- Stands on each end of a servo motor's stator stack and carries the coils where they turn round the teeth. 20,000 a year, one shape for both ends.
- Datum: the stack's end face, z = 0 outward, and the motor's axis.
- Stack: twelve teeth 5.6 mm wide; slots reaching 32 mm out, measured along the teeth; 2.5 mm holes on a 33.5 mm radius at 0, 90, 180 and 270 degrees. Two leads pass the hole at 0 or 180.
- Slot liners 0.25 mm thick stand 2.5 mm out of the slots.
- After winding, a wedge 5.4 mm wide and 0.5 mm thick slides in along each slot, its inner face 23.25 mm from the axis, and ends level with the liners.
- Coils: 0.45 mm wire wound under tension, from 24 to 31.4 mm radius, heads 3.5 mm thick.
- A ring for the coil links rests at z = 8.5 and is located between the teeth near 23 mm radius.
- Room: 72.8 mm outside, 43.6 mm inside.
- Up to 130 C, then potted in epoxy.

Wire pulled over a steel edge would cut its enamel, so each tooth needs a smooth saddle. I mould all twelve on one plate in PPS-GF40, which stays stiff at winding temperature.

The plate is 2.5 mm thick, level with the liners' ends, and open round them. On each tooth stands a crown of 1.5 mm radius, over three times the wire's diameter. It is 5.9 mm wide, so it overlaps the liners' edges and the wire passes from one to the other without touching iron.

A guard 1.6 mm thick at the bore and a post at the yoke hold the coil between 24 and 31.4 mm. Both rise to z = 8.5, 1 mm above the coil heads, and the guards carry the link ring.

Two pegs of 2.58 mm press into the 2.5 mm holes at 90 and 270 degrees until the coils tie the part down. Slots in the rim at 0 and 180 let the leads pass at either end.

The model, in FreeCAD:

```python
"""End insulator."""

import math

import FreeCAD as App
import Part
from FreeCAD import Vector

DRAFT_PIN = 1
TEETH = 12
TOOTH_W = 5.6
SLOT_BACK = 32
SLOT_R = 0.6
HALF_PITCH = 180 / TEETH
PIN_HOLE_D = 2.5
PIN_HOLE_R = 33.5
LINER_PLAY = 0.1
OVERHANG = 2.5  # the liners run on through the insulators' plates: creepage from winding to iron
INSULATOR_D, INSULATOR_T, INSULATOR_H = 71, 1.6, 8.5
CROWN_W, CROWN_R = 5.9, 1.5  # the wire bends over it; it covers the liners' ends, and its parting line lies below their faces
GUARD_W, POST_W, POST_T, PEG_D, PEG_L = 6.4, 9, 1.1, PIN_HOLE_D + 0.08, 2.5
COIL_FROM = 24
COIL_TO = 31.4
ORIGIN, X, Z = Vector(0, 0, 0), Vector(1, 0, 0), Vector(0, 0, 1)


def drafted_wall(x, thickness, width):
    """A wall across the tooth, from x outwards, that narrows upwards on all sides."""
    inset = (INSULATOR_H - OVERHANG) * math.tan(math.radians(DRAFT_PIN))
    wall = Part.makeWedge(
        x, OVERHANG, -width / 2, -width / 2 + inset, x + inset,
        x + thickness, INSULATOR_H, width / 2, width / 2 - inset, x + thickness - inset,
    )
    return wall.rotated(ORIGIN, X, 90)  # a wedge narrows along y


def insulator_bobbin():
    """What stands on the tooth along x: the crown, between a guard at the bore and a post at the yoke."""
    guard = drafted_wall(COIL_FROM - INSULATOR_T, INSULATOR_T, GUARD_W)  # the wedges pass between the guards
    post = drafted_wall(COIL_TO, POST_T, POST_W)

    x = COIL_FROM - POST_T / 2
    y = CROWN_W / 2 - CROWN_R
    top = OVERHANG + CROWN_R
    bend = CROWN_R * math.sqrt(0.5)
    left, left_top = Vector(x, -CROWN_W / 2, OVERHANG), Vector(x, -y, top)
    right, right_top = Vector(x, CROWN_W / 2, OVERHANG), Vector(x, y, top)
    profile = Part.Wire([
        Part.Arc(left, Vector(x, -y - bend, OVERHANG + bend), left_top).toShape(),
        Part.LineSegment(left_top, right_top).toShape(),
        Part.Arc(right_top, Vector(x, y + bend, OVERHANG + bend), right).toShape(),
        Part.LineSegment(right, left).toShape(),
    ])
    crown = Part.Face(profile).extrude(Vector(COIL_TO - COIL_FROM + POST_T, 0, 0))
    return crown.multiFuse([guard, post]).removeSplitter()


bobbin = insulator_bobbin()

# covers yoke and teeth, round the liners' ends
corner_r = (SLOT_BACK + LINER_PLAY) / math.cos(math.radians(HALF_PITCH))
angles = [math.radians(HALF_PITCH * (2 * i + 1)) for i in range(TEETH)]
corners = [Vector(corner_r * math.cos(a), corner_r * math.sin(a), 0) for a in angles]
opening = Part.Face(Part.makePolygon(corners + corners[:1])).extrude(Vector(0, 0, OVERHANG))
plate = Part.makeCylinder(INSULATOR_D / 2, OVERHANG).cut(opening)

tooth_w = TOOTH_W - 2 * LINER_PLAY
tooth = Part.makeBox(
    SLOT_BACK - COIL_FROM + 2 * INSULATOR_T, tooth_w, OVERHANG,
    Vector(COIL_FROM - INSULATOR_T, -tooth_w / 2, 0),
)
plate = plate.multiFuse([tooth.rotated(ORIGIN, Z, i * 360 / TEETH) for i in range(TEETH)]).removeSplitter()

# the upright edges of the opening
upright = [
    e for e in plate.Edges
    if abs(e.CenterOfMass.z - OVERHANG / 2) < 0.01
    and math.hypot(e.CenterOfMass.x, e.CenterOfMass.y) < INSULATOR_D / 2 - 1
]
plate = plate.makeFillet(SLOT_R, upright)

# for the brake's leads
lead_r = PIN_HOLE_D / 2
lead_from = COIL_TO + POST_T + LINER_PLAY
lead_to = INSULATOR_D / 2 + lead_r
lead_arc = Part.Arc(
    Vector(lead_from + lead_r, lead_r, 0), Vector(lead_from, 0, 0), Vector(lead_from + lead_r, -lead_r, 0)
)
lead_sides = Part.makePolygon([
    Vector(lead_from + lead_r, -lead_r, 0),
    Vector(lead_to, -lead_r, 0),
    Vector(lead_to, lead_r, 0),
    Vector(lead_from + lead_r, lead_r, 0),
])
lead_slot = Part.Face(Part.Wire([lead_arc.toShape()] + lead_sides.Edges)).extrude(Vector(0, 0, OVERHANG))
plate = plate.cut(lead_slot).cut(lead_slot.rotated(ORIGIN, Z, 180))

bobbins = [bobbin.rotated(ORIGIN, Z, i * 360 / TEETH) for i in range(TEETH)]

peg = Part.makeCylinder(PEG_D / 2, PEG_L, Vector(0, PIN_HOLE_R, -PEG_L))
peg = peg.makeChamfer(0.4, [e for e in peg.Edges if abs(e.CenterOfMass.z + PEG_L) < 0.01])
pegs = [peg, peg.rotated(ORIGIN, Z, 180)]

result = plate.multiFuse(bobbins + pegs).removeSplitter()
Part.show(result)
```
